Job: close the underside of a small waterproof servo, take the heads of the case screws and keep the circuit board in place. Datum: centre of the base, Z up into the servo, mm.
- Case above: joint at Z 6.3, outline 40.6x20.2, opening 37.9x17.5, free for 1.2 above the joint. Round the opening its rim has a rebate, 39.3x18.9 and 0.4 high. A gasket 0.5x1.25 lies between. A rubber grommet rests on the rim at the −X end.
- Screws: four, Ø1.7, at ±17.3, ±7.1. Flange Ø4.5, head 1.2 high in all, bearing at Z 1.7, about 135 N each. A rubber ring, cord 0.5, sits round each shank. Heads must not stand below the base.
- Board: 0.8 thick, 15 wide, X −17.7 to 1.2, cut down to 9.4 wide beyond X −14.9 to pass between the screws, underside Z 3.6, held from above at X −10.5 and −0.3.
- Motor: Ø15.5 at X 9.45, end face Z 4.8, tail Ø4.5 to Z 3.3, tags at Y ±5.5 to Z 3.0.
Mud and water jets outside. 30,000 a year.

The cover is a shallow tray that must stay flat on its gasket, so I mould it in PA6-GF30 with a 1.4 floor.

A spigot, 37.8 x 17.4 and 1.2 high, locates it with 0.05 play a side and runs unbroken outside the screws. The gasket hugs it in a groove 0.6 deep, and the rim, with its rebate of 0.4, presses it from 1.25 to 1.0.

Corner notches 1.7 deep sink the screw heads 0.5 above the base. Each flange bears on about 9 mm² round the ring's recess, which gives 15 MPa at 135 N. The recess is 0.4 deep and squeezes the 0.5 cord by a fifth. The floor steps up over the notches to keep its thickness.

Four ledges end at Z 3.55, just under the board's edges, and leave it 0.05 of play. A round rib at Z 4.4 stands 0.4 under the motor, between tail and tags, and would catch the can if its fixing let go.

The model, in FreeCAD:

```python
"""Bottom cover."""

import math

import FreeCAD as App
import Part
from FreeCAD import Vector

CASE_L, CASE_W, CASE_R = 40.6, 20.2, 1.2  # length and width at the lower seam, corner radius at the upper
DRAFT = 0.5
LOWER_SEAM = 6.3
UPPER_SEAM = 27.6
FLOOR = 1.4
INSIDE_R = 0.4
SPIGOT_L = 37.8
SPIGOT_W = 17.4
SPIGOT_R = 1.5
SPIGOT_H = 1.2
SPIGOT_WALL = 0.95
GLAND_W = 0.75
GLAND_H = 1.0
GROOVE = 0.6
LEAD_IN, CLEAR = 0.3, 0.2  # CLEAR lies between pieces that must not touch
SCREW_X = 17.3
SCREW_Y = 7.1
SCREW_CLEAR = 1.9
POST_R = 2.1
FLANGE_ROOM_D = 4.8
NOTCH, NOTCH_DEPTH, BASE_CHAMFER = 4.4, 1.7, 0.8
SCREW_RING_SEAT_D = 2.9
SCREW_RING_SEAT_DEPTH = 0.4
# Teeth: module, count
MOTOR_PINION, FIRST_WHEEL = (0.3, 9), (0.3, 49)  # their centre distance places the motor
THIRD_PINION, OUTPUT_WHEEL = (0.5, 11), (0.5, 32)
OUTPUT_X = -10
CENTRE_X = OUTPUT_X + OUTPUT_WHEEL[0] * (OUTPUT_WHEEL[1] + THIRD_PINION[1]) / 2
MOTOR_X = CENTRE_X + FIRST_WHEEL[0] * (FIRST_WHEEL[1] + MOTOR_PINION[1]) / 2
MOTOR_D = 15.5
MOTOR_L = 18
MOTOR_FACE = 22.8
MOTOR_NOSE_D = 4.5
MOTOR_END_GAP = 0.4
RIB = 1.0
BOARD_Z = 3.6
FINGER_XS = (-10.5, -0.3)
LEDGE_Y = 6.8
BOARD_PLAY = 0.05
SLOPE = math.tan(math.radians(DRAFT))
CORNERS = [(x, y) for x in (-SCREW_X, SCREW_X) for y in (-SCREW_Y, SCREW_Y)]


def outline(length, width, radius, z, at=(0, 0)):
    """A rectangle at the height z, with rounded corners if it has a radius."""
    x, y = length / 2 - radius, width / 2 - radius
    middles = [Vector(at[0] + i * x, at[1] + j * y, z) for i, j in ((1, 1), (-1, 1), (-1, -1), (1, -1))]
    if not radius:
        return Part.makePolygon(middles + middles[:1])
    arcs = [Part.makeCircle(radius, p, Vector(0, 0, 1), 90 * i, 90 * i + 90) for i, p in enumerate(middles)]
    edges = []
    for arc, following in zip(arcs, arcs[1:] + arcs[:1]):
        edges.append(arc)
        edges.append(Part.makeLine(arc.valueAt(arc.LastParameter), following.valueAt(following.FirstParameter)))
    return Part.Wire(edges)


def block(length, width, radius, start, height):
    return Part.Face(outline(length, width, radius, start)).extrude(Vector(0, 0, height))


def edges_at(shape, z):
    return [e for e in shape.Edges if abs(e.CenterOfMass.z - z) < 0.001]


def drafted(length, width, radius, start, end, at=(0, 0), draft=DRAFT):
    """A block of that size at the height start, narrowing by the draft toward the height end."""
    inset = abs(end - start) * math.tan(math.radians(draft))
    near = outline(length, width, radius, start, at)
    far = outline(length - 2 * inset, width - 2 * inset, radius - inset if radius else 0, end, at)
    return Part.makeLoft([near, far], True, True)


def peg(diameter, start, end, at, draft=DRAFT):
    height = abs(end - start)
    far_r = diameter / 2 - height * math.tan(math.radians(draft))
    return Part.makeCone(diameter / 2, far_r, height, Vector(at[0], at[1], start), Vector(0, 0, end - start))


def corner_posts(start, end, radius=POST_R, reach=5):
    """The four screw posts, filled out into the corners."""
    middles = [(x + reach * x / SCREW_X, y + reach * y / SCREW_Y) for x, y in CORNERS]
    return [drafted(2 * (radius + reach), 2 * (radius + reach), radius, start, end, at) for at in middles]


def gland(seam):
    """The room of a gasket round a spigot: a groove below the seam and a rebate above it."""
    outer = block(SPIGOT_L + 2 * GLAND_W, SPIGOT_W + 2 * GLAND_W, SPIGOT_R + GLAND_W, seam - GROOVE, GLAND_H)
    return outer.cut(block(SPIGOT_L, SPIGOT_W, SPIGOT_R, seam - GROOVE, GLAND_H))


def spigot(seam):
    """The locating lip. It runs unbroken round the screws, and is the gasket's inner wall."""
    lip = block(SPIGOT_L, SPIGOT_W, SPIGOT_R, seam, SPIGOT_H)
    return lip.makeChamfer(LEAD_IN, edges_at(lip, seam + SPIGOT_H))


top = LOWER_SEAM + SPIGOT_H
inner_l, inner_w = SPIGOT_L - 2 * SPIGOT_WALL, SPIGOT_W - 2 * SPIGOT_WALL
room = drafted(inner_l, inner_w, SPIGOT_R, top, FLOOR)
room = room.makeFillet(INSIDE_R, edges_at(room, FLOOR))
room = room.fuse(drafted(inner_l + 2 * LEAD_IN, inner_w + 2 * LEAD_IN, SPIGOT_R + LEAD_IN, top, top - 2 * LEAD_IN, draft=30))
room = room.fuse(peg(MOTOR_D + 2 * CLEAR, top, FLOOR, (MOTOR_X, 0))).removeSplitter()
room = room.cut(corner_posts(FLOOR, top, radius=POST_R))
room = room.cut(corner_posts(FLOOR, NOTCH_DEPTH + FLOOR, radius=FLANGE_ROOM_D / 2 + RIB))
for side in (1, -1):
    room = room.cut([drafted(RIB, 2 * RIB, 0, FLOOR, BOARD_Z - BOARD_PLAY, (x, side * (LEDGE_Y + RIB))) for x in FINGER_XS])
ring_top = MOTOR_FACE - MOTOR_L - MOTOR_END_GAP
ring = peg(MOTOR_NOSE_D + 3 * RIB, FLOOR, ring_top, (MOTOR_X, 0))
ring = ring.cut(peg(MOTOR_NOSE_D + RIB, FLOOR, ring_top, (MOTOR_X, 0), draft=-DRAFT))
room = room.cut(ring).removeSplitter()

cover = drafted(CASE_L, CASE_W, CASE_R + SLOPE * (UPPER_SEAM - LOWER_SEAM), LOWER_SEAM, 0)
cover = cover.makeChamfer(BASE_CHAMFER, edges_at(cover, 0))
# Corner notches for the screw heads
notches = []
for x in (-CASE_L / 2, CASE_L / 2):
    for y in (-CASE_W / 2, CASE_W / 2):
        notches.append(Part.makeBox(2 * NOTCH, 2 * NOTCH, NOTCH_DEPTH, Vector(x - NOTCH, y - NOTCH, 0)))
for x, y in CORNERS:
    notches.append(Part.makeCylinder(FLANGE_ROOM_D / 2, NOTCH_DEPTH, Vector(x, y, 0)))
cover = cover.cut(notches).removeSplitter()
# Lower joint, inside and screw holes
cover = cover.fuse(spigot(LOWER_SEAM)).removeSplitter()
cover = cover.cut(gland(LOWER_SEAM))
cover = cover.cut(room)
for x, y in CORNERS:
    cover = cover.cut(Part.makeCylinder(SCREW_RING_SEAT_D / 2, SCREW_RING_SEAT_DEPTH, Vector(x, y, NOTCH_DEPTH)))
    cover = cover.cut(Part.makeCylinder(SCREW_CLEAR / 2, top, Vector(x, y, NOTCH_DEPTH)))

result = cover.removeSplitter()
Part.show(result)
```
